Behind a scrubbing robot, a suction squeegee runs on two blades. This is the leading one: water must get past it, while it steadies the squeegee's front edge on the floor.

Heights are from the floor, with the tool down.

- Squeegee body: 440 mm long, its front face curved to a radius of about 2,000 mm, from 20 to 50 mm height.
- Six M4 bolts pass through at 36 mm height, 60, 130 and 200 mm to each side of the middle along the curve.
- A metal strip clamps the blade from 25 to 47 mm height.
- At each end of the body, 0.4 to 2.6 mm in, a wall closes the suction chamber. It stands less than 0.5 mm behind the blade and reaches down to 2 mm height, with a bevel over its lowest 3 mm.
- The tool's height is fixed by a mop behind it, so the blade must press by its own bending, with about 4 mm to spare for wear and uneven floor.
- Inlets at least every 50 mm across the whole width.
- Water, neutral cleaner and grit at up to 1 m/s.
- 1,500 a year, plus spares, as it wears.

A wearing strip should be simple to replace, so it is a flat piece of 3 mm natural rubber, cut on a steel-rule die. Natural rubber resists grit and tearing, and only water and neutral cleaner reach it. The gentle curve needs no moulding: the strip bends to it as the clamp is tightened.

It is 52 mm high. The top ends 2 mm under the body's top, and the lower edge would reach 4 mm below the floor. The 24 mm that hang free under the body lie over by that amount, which gives the pressure.

Driving forward drags the lower edge about 12 mm back under the body. There the end walls would stop the last 2.6 mm at each end of a plain strip, which would jam and wear unevenly. So both lower corners are cut away, 4 mm wide and 24 mm high, and the blade passes between the walls with 1.4 mm to spare at each end. These gaps let in a little water and air, as the notches do.

Eleven notches, 6 mm wide and 10 mm high, let in water and air every 40 mm. The rubber between them stays in touch with the floor. They are higher than the 4 mm that the blade bends, so they stay open.

Holes, notches and cut corners are symmetric about the middle, so a worn strip can be turned front to back for a fresh edge.

The model, in build123d:

```python
"""Front blade. Its notches let water and air in.

It is cut flat, but drawn as clamped: curved to the body, and not yet bent by the floor, which lies at z = LIFT with the tool down.
"""

import math
from build123d import *

X, Y, Z = Vector(1, 0, 0), Vector(0, 1, 0), Vector(0, 0, 1)


def facing(at, way):
    """The plane at a point that faces that way; its x lies level."""
    way = Vector(way)
    return Plane(Vector(at), X if abs(way.X) < 0.9 else Y, way)


def rod(at, way, d, length, draft=0):
    """A cylinder from a point along a way; with draft it widens as it goes."""
    if draft:
        return Solid.make_cone(d / 2, d / 2 + length * math.tan(math.radians(draft)), length, facing(at, way))
    return Solid.make_cylinder(d / 2, length, facing(at, way))


M4 = 4.5
LIFT = 30
SQUEEGEE_Y = 248
SQUEEGEE_R = 2000
SQUEEGEE_L = 440
SQUEEGEE_W = 22
SQUEEGEE_TOP = 80
BLADE_T = 3
CLAMP_T = 1.5
CLAMP_Z = 66
CLAMP_BOLTS = (-200, -130, -60, 60, 130, 200)


def on_bow(s, out=0, z=0):
    """The point s along the squeegee's middle line, and that far behind it."""
    a = s / SQUEEGEE_R
    return Vector((SQUEEGEE_R + out) * math.sin(a), SQUEEGEE_Y - SQUEEGEE_R + (SQUEEGEE_R + out) * math.cos(a), z)


def bow_way(s):
    return on_bow(s, 1) - on_bow(s)


def bow_wire(front, rear, length, z):
    a, b = ([on_bow(s, out, z) for s in (-length / 2, 0, length / 2)] for out in (front, rear))
    return Wire([Edge.make_three_point_arc(*a), Edge.make_line(a[2], b[2]), Edge.make_three_point_arc(*b[::-1]), Edge.make_line(b[0], a[0])])


BLADE_SEAT = SQUEEGEE_W / 2 - 0.15
BLADE_LOW = LIFT - 4  # the blades lie over by that much before the mop lands
BLADE_NOTCHES, NOTCH_SIZE = [40 * k for k in range(-5, 6)], (6, 10)
CORNER_CUT = (4, 24)  # width and height: under the body, the blade lies back between the end walls
STRIPS = {"front blade": (-BLADE_SEAT - BLADE_T, BLADE_T, BLADE_LOW, SQUEEGEE_TOP - 2), "rear blade": (BLADE_SEAT, BLADE_T, BLADE_LOW, SQUEEGEE_TOP - 2),
          "front clamp": (-BLADE_SEAT - BLADE_T - CLAMP_T, CLAMP_T, CLAMP_Z - 11, CLAMP_Z + 11), "rear clamp": (BLADE_SEAT + BLADE_T, CLAMP_T, CLAMP_Z - 11, CLAMP_Z + 11)}
name = "front blade"
notches = BLADE_NOTCHES
broken = 0

front, t, low, high = STRIPS[name]
with BuildPart() as sheet:
    extrude(Face(bow_wire(front, front + t, SQUEEGEE_L, low)), amount=high - low, dir=Z)
    if broken:
        chamfer(sheet.edges(), broken)
    add([rod(on_bow(s, -20, CLAMP_Z), bow_way(s), M4, 40) for s in CLAMP_BOLTS], mode=Mode.SUBTRACT)
    for s in notches:
        add(Solid.extrude(Face(Wire.make_polygon([on_bow(s + u, out, low) for u, out in ((-NOTCH_SIZE[0] / 2, -20), (NOTCH_SIZE[0] / 2, -20), (NOTCH_SIZE[0] / 2, 0), (-NOTCH_SIZE[0] / 2, 0))])), Z * NOTCH_SIZE[1]), mode=Mode.SUBTRACT)
    for side in (-1, 1):
        end, (width, height) = side * SQUEEGEE_L / 2, CORNER_CUT
        add(Solid.extrude(Face(Wire.make_polygon([on_bow(end + u, out, low) for u, out in ((-width, -20), (width, -20), (width, 0), (-width, 0))])), Z * height), mode=Mode.SUBTRACT)

result = sheet.part
```
